Under the trunk of a small wheeled robot there is an open gap in which a cable or a ledge could catch. Fill it with a piece that slides over such things and can bear the robot's whole 4.7 N.

Measure x from the middle, y back from the trunk's face and z up from the lower edge of the two leg plates. The trunk's flat underside is at z 24, 60 wide and 36 deep. It has two rivet sockets at x ±6, y 24. The rivets come from below, have 6.8 mm shanks and 9.5 mm heads, and grip a layer 6 mm thick, with a 7 mm hole recessed 9 x 1.5 on both faces. The leg plates' inner faces are at x ±30. The floor lies about 1.1 mm below z 0, and nothing may reach it in normal driving. An axle tube passes behind, its front at y 60. A child fits the piece by hand; we make 20,000 a year.

A solid block would weigh about 35 g and sink badly in the mould, so this is an open box in ABS with 2 mm walls, its rim downward. It is 59.6 mm wide, 0.2 mm clear of each leg plate, and its back wall is flush with the trunk's back at y 36.

The rim lies at z 0, level with the leg plates, so it keeps the same clearance from the floor. A 3 mm cable stands 1.9 mm higher than that, so it would butt against a wall that is upright down to the rim. A ramp that faces up would be no help, for it would lead a cable to the wall, not under the rim. So a flange 2 mm thick rises forward at 30° from the foot of the front wall, like the tip of a ski. From y 14 to y 4 its underside climbs 5.8 mm, to about 6.9 mm above the floor, and leads a cable or a low ledge under the rim. The back wall has the same flange for when the robot backs, out to y 46, still 14 mm short of the axle tube. The robot's whole 4.7 N at a tip, 10 mm out, bends a flange with 47 N mm, which is about 1.2 MPa and little for ABS.

Two lengthwise ribs, 1.2 mm thick at the root, stand at x ±14, clear of the rivet heads and with 27 mm between them for a thumb. They slope from each flange's tip up to the wall, so that nothing hooks behind it. Inside the box they reach down to the rim, so that a loop of cable that has passed under the front does not rise and catch on the back wall.

Only round the two rivets is the roof thickened to the 6 mm that they grip, as one oblong pad under both holes. The rivets are pushed up from inside the box, and their heads stay well above the rim, so they never touch the floor. The walls lean by 0.5° and the hollow follows them, which lets the piece leave a simple two-part mould.

The part in build123d (millimetres):

```python
"""Skid."""

from functools import cache
from math import radians, tan
from build123d import *

DRAFT = 0.5
PITCH, LAYER = 12, 6
HOLE_D, RECESS_D, RECESS_H = 7, 9, 1.5
SMALL_D, SMALL_RECESS_D, SMALL_RECESS_H = 4, 5.2, 1.2  # for rivets of the 6 mm system
LEAD_IN = 0.3
SKID_W, SKID_FRONT = 59.6, 14
SKID_TIP_L, SKID_TIP_RISE = 10, 30  # the flanges at both ends: how far they stand out, and their slope
SKID_RIB_X, SKID_RIB_T = (-14, 14), 1.2
SKID_RIVETS = [(-6, 24), (6, 24)]
BODY_D = 36
WALL = 2
OUTPUT_Z = 18
OUTPUT_AT = (18, 42)
BODY_Z = OUTPUT_AT[1] - OUTPUT_Z


def lean(depth):
    """What the draft takes off a wall over this depth."""
    return depth * tan(radians(DRAFT))


def outline(points):
    with BuildSketch() as sketch:
        with BuildLine():
            Polyline(*points, close=True)
        make_face()
    return sketch.sketch


def span(x0, x1, y0, y1):
    """A rectangle by its edges."""
    with BuildSketch() as sketch:
        with Locations(((x0 + x1) / 2, (y0 + y1) / 2)):
            Rectangle(abs(x1 - x0), abs(y1 - y0))
    return sketch.sketch


def turned(profile):
    """A body of revolution about z, from (radius, z) corners."""
    with BuildPart() as body:
        revolve(Plane.XZ * outline(profile), Axis.Z)
    return body.part


@cache
def through_hole(small=False, blend=0):
    """The room of a kit hole in a plate whose middle lies at z = 0: a bore, recessed from both faces; blend breaks its mouths."""
    r, big, deep = (SMALL_D / 2, SMALL_RECESS_D / 2, SMALL_RECESS_H) if small else (HOLE_D / 2, RECESS_D / 2, RECESS_H)
    floor = LAYER / 2 - deep
    mouth = [(big, LAYER / 2 - blend), (big + 2 * blend, LAYER / 2 + blend)] if blend else [(big, LAYER / 2 + 1)]
    half = [(r, floor - LEAD_IN), (r + LEAD_IN, floor), (big, floor), *mouth, (0, mouth[-1][1])]
    return turned([(x, -z) for x, z in half[::-1]] + half)


def cut_at(tool, places):
    with Locations(*places):
        add(tool, mode=Mode.SUBTRACT)


def skid_form(inset):
    """The skid's box, or with an inset its room."""
    with BuildPart() as form:
        extrude(Pos(0, 0, -inset) * span(inset - SKID_W / 2, SKID_W / 2 - inset, SKID_FRONT + inset, BODY_D - inset), BODY_Z, taper=DRAFT)
    return form.part


def skid_tip():
    """A flange that rises toward -y from the foot of a wall at y = 0, like the tip of a ski, and ribs that slope from its tip up to the wall."""
    slope, end, high = tan(radians(SKID_TIP_RISE)), -SKID_TIP_L - 1, BODY_Z + 1
    thick = WALL * (1 + slope ** 2) ** 0.5  # measured upright
    nose = SKID_TIP_L * slope + thick - 1  # the ribs' slope also bevels the tip
    below = [(0, 0), (end, -end * slope), (end, -1), (0, -1)]
    above_flange = [(end, thick - end * slope), (2, thick - 2 * slope), (2, high), (end, high)]
    above_ribs = [(end, nose - 1), (2, nose + SKID_TIP_L + 2), (2, high), (end, high)]
    with BuildPart() as tip:
        extrude(span(-SKID_W / 2, SKID_W / 2, -SKID_TIP_L, 1), BODY_Z, taper=DRAFT)
        extrude(Plane.YZ * outline(above_flange), SKID_W, both=True, mode=Mode.SUBTRACT)
        for x in SKID_RIB_X:
            extrude(span(x - SKID_RIB_T / 2, x + SKID_RIB_T / 2, -SKID_TIP_L, 1), BODY_Z, taper=DRAFT)
        for room in (above_ribs, below):
            extrude(Plane.YZ * outline(room), SKID_W, both=True, mode=Mode.SUBTRACT)
    return tip.part


@cache
def make_skid():
    """A hollow block under the trunk. Its rim, at z = 0, is level with the leg plates and clears the floor by a millimetre."""
    with BuildPart() as skid:
        add(skid_form(0))
        add(skid_form(WALL), mode=Mode.SUBTRACT)
        add([Pos(0, SKID_FRONT, 0) * skid_tip(), Pos(0, BODY_D, 0) * Rot(0, 0, 180) * skid_tip()])
        for x in SKID_RIB_X:  # from the roof down to the rim, to keep a cable from rising into the box
            extrude(Pos(0, 0, BODY_Z - WALL / 2) * span(x - SKID_RIB_T / 2, x + SKID_RIB_T / 2, SKID_FRONT + 1, BODY_D - 1), WALL / 2 - BODY_Z, taper=DRAFT)
        with BuildSketch(Plane.XY.offset(BODY_Z - WALL)):
            with Locations((0, SKID_RIVETS[0][1])):
                SlotCenterToCenter(PITCH, PITCH - 0.4)
        extrude(amount=WALL - LAYER, taper=DRAFT)
        cut_at(through_hole(), [(x, y, BODY_Z - LAYER / 2) for x, y in SKID_RIVETS])
    return skid.part


result = make_skid()
```
